This spindle carries an encoder's glass disc and must follow a motor shaft without lash. Zero is the shaft's rear end; distances are positive to the rear.

The shaft has a 1:10 taper socket, 9.25 mm at its mouth and 11 mm deep, with an M4 thread in its floor. Two bearings, bore 10 mm, sit from 3.1 to 13.1; their inner rings are pressed on and may be touched up to 12 mm diameter. The disc, 10 mm bore and 40 mm outside, has its front face at 15.6. A circuit board with an 11 mm hole lies from 19.6 to 21.2. The cover's inside is at 31, and an M4 screw head 4 mm high must fit under it.

At assembly the spindle is turned by a tool from behind the board, then locked. Service staff must be able to free it from the shaft. Speed is 3,000 rpm, the load a few newtons. 20,000 a year.

Disc runout becomes angle error, so journal and taper are ground together after turning. 303 stainless machines well and sheds no rust near the optics.

The tip enters the socket by 10 mm and leaves 1 mm to the floor, so the taper seats first. An M4 screw runs through the whole spindle and draws it in. The last 7 mm of the bore, at the tip, is threaded M5: the M4 passes through, and an M5 screw put in later frees the spindle. The M5's end, about 4 mm across, would bruise the mouth of the shaft's M4 thread, so an M4 x 12 grub screw is first turned down to the end of that thread, which is 10 mm deep, and the M5 pushes against it.

The journal is 10.004 mm for a light press fit. A 12 mm collar, 0.5 mm high, meets only the inner ring. It keeps the 18 mm table, on which the disc is bonded, off the rest of the bearing. On its 9.94 mm spigot the disc has 0.03 mm of play all round, which could cost 0.1° at a track of 16.5 mm radius, so it is centred by its track, on the turning spindle, before the adhesive sets. The spigot passes through the board to 25.6. There, two flats 8 mm apart and 3.5 mm long take the tool, and the screw's head ends 1.4 mm below the cover.

The model, in OpenSCAD:

```openscad
/*
Encoder spindle. z = 0 is its tip, 10 mm in front of the shaft's rear end, and z runs to the rear.

BOSS_FLOOR, DISC_Z, SPINDLE_END and SPINDLE_Z are measured from ENCODER_AT, 5.4 mm in front of the shaft's rear end.
*/

$fn = 96;
eps = 0.01;

LEAD_IN = 0.5;
FLANGE_T = 12;
FRAME_L = 99;
BRACKET_AT = FLANGE_T + FRAME_L;
ENCODER_BEARING = [10, 19, 5];  // 6800
PLATFORM_H = 9.6;
ENCODER_AT = BRACKET_AT + PLATFORM_H;
TAIL_AT = 126;
TAPER_D = 9.25;
TAPER = 0.1;
TAPER_L = 10;
BOSS_FLOOR = 8.5;
GLUE_LINE = 0.03;
DISC_BORE = 10;
DISC_Z = 21;
TABLE_D = 18;
SPINDLE_GRIP = 0.004;  // ground k5 in the bearings
SPINDLE_COLLAR_D = 12;
SPINDLE_END = 31;
SPINDLE_FLATS = [8, 3.5];  // across, length
SPINDLE_BORE = 5.2;
JACK_D = 5;  // an M5 screw in its tip pushes the spindle off the taper
JACK_THREAD = 7;
BOSS_TOP = BOSS_FLOOR + 2 * ENCODER_BEARING[2];

SPINDLE_Z = TAIL_AT - TAPER_L - ENCODER_AT;  // its tip, inside the shaft
SPINDLE_R = (ENCODER_BEARING[0] + SPINDLE_GRIP) / 2;
DISC_SPIGOT_R = DISC_BORE / 2 - GLUE_LINE;
SPINDLE_SHOULDER = BOSS_TOP - SPINDLE_Z;
SPINDLE_TABLE = DISC_Z - SPINDLE_Z;
SPINDLE_L = SPINDLE_END - SPINDLE_Z;
TIP_R = (TAPER_D - TAPER * TAPER_L) / 2;
TIP_L = TAPER_L + 1.5;

SPINDLE_STEM = [
    [TIP_R - 0.3, 0],
    for (z = [LEAD_IN, TIP_L]) [TIP_R + TAPER * z / 2, z],
    [SPINDLE_R, TIP_L + 1],
    [SPINDLE_R, SPINDLE_SHOULDER],
    [SPINDLE_COLLAR_D / 2, SPINDLE_SHOULDER],
    [SPINDLE_COLLAR_D / 2, SPINDLE_SHOULDER + 0.5],
    [TABLE_D / 2, SPINDLE_SHOULDER + 0.5]
];
SPINDLE_HEAD = [
    [TABLE_D / 2, SPINDLE_TABLE],
    [DISC_SPIGOT_R, SPINDLE_TABLE],
    [DISC_SPIGOT_R, SPINDLE_L - 0.3],
    [DISC_SPIGOT_R - 0.3, SPINDLE_L]
];

module body() {
    rotate_extrude()
        polygon(concat([[0, 0]], SPINDLE_STEM, SPINDLE_HEAD, [[0, SPINDLE_L]]));
}

module bore() {
    // the thread at its major diameter
    translate([0, 0, -eps])
        cylinder(d = JACK_D, h = JACK_THREAD + 2 * eps);
    translate([0, 0, JACK_THREAD])
        cylinder(d = SPINDLE_BORE, h = SPINDLE_L - JACK_THREAD + eps);
}

module flats() {
    across = SPINDLE_FLATS[0];
    length = SPINDLE_FLATS[1];
    for (side = [-1, 1])
        translate([0, side * (across + DISC_BORE) / 2, SPINDLE_L])
            cube([DISC_BORE, DISC_BORE, 2 * length], center = true);
}

difference() {
    body();
    bore();
    flats();
}
```
